At each joint of a robot arm, wires pass from the link through a round window into a hollow cap. We need the seal between the cap and the flat plate it is screwed to.
- Window in the plate: 60 mm across.
- Cap: a hollow 60 mm across, with a recess round its mouth 65.9 mm across and 1.35 mm deep, on the same axis. Outside the recess the cap seats on the plate.
- Wires move inside and must not snag.
- The seal stays with the cap when it comes off.
- IP65 outdoors, −20 to 60 °C.
- Six per arm and 360 a year.

The land between hollow and recess wall is just under 3 mm wide, so the seal has to use all of it. I make a plain ring, 65.6 mm outside and 59 inside. It drops into the recess with 0.15 mm of room all round and stands only 0.5 mm into the window, where it does not bother the wires.

At 2 mm thick in a 1.35 mm recess, the closed-cell foam is squeezed by a third before cap and plate meet. The cap's screws then clamp solid parts and do not creep loose on foam.

Rings are laser cut from adhesive-backed sheet and stuck into the caps. One size serves all six places.

The model, in FreeCAD:

```python
"""Cap gasket."""

import FreeCAD as App
import Part
from FreeCAD import Vector

GASKET = 2
CAP_WINDOW = 60
CAP_GASKET_D = 65.6


def make_ring(bore, outside, height):
    """A bearing ring, bush or seal."""
    return Part.makeCylinder(outside / 2, height).cut(Part.makeCylinder(bore / 2, height))


result = make_ring(CAP_WINDOW - 1, CAP_GASKET_D, GASKET)
Part.show(result)
```
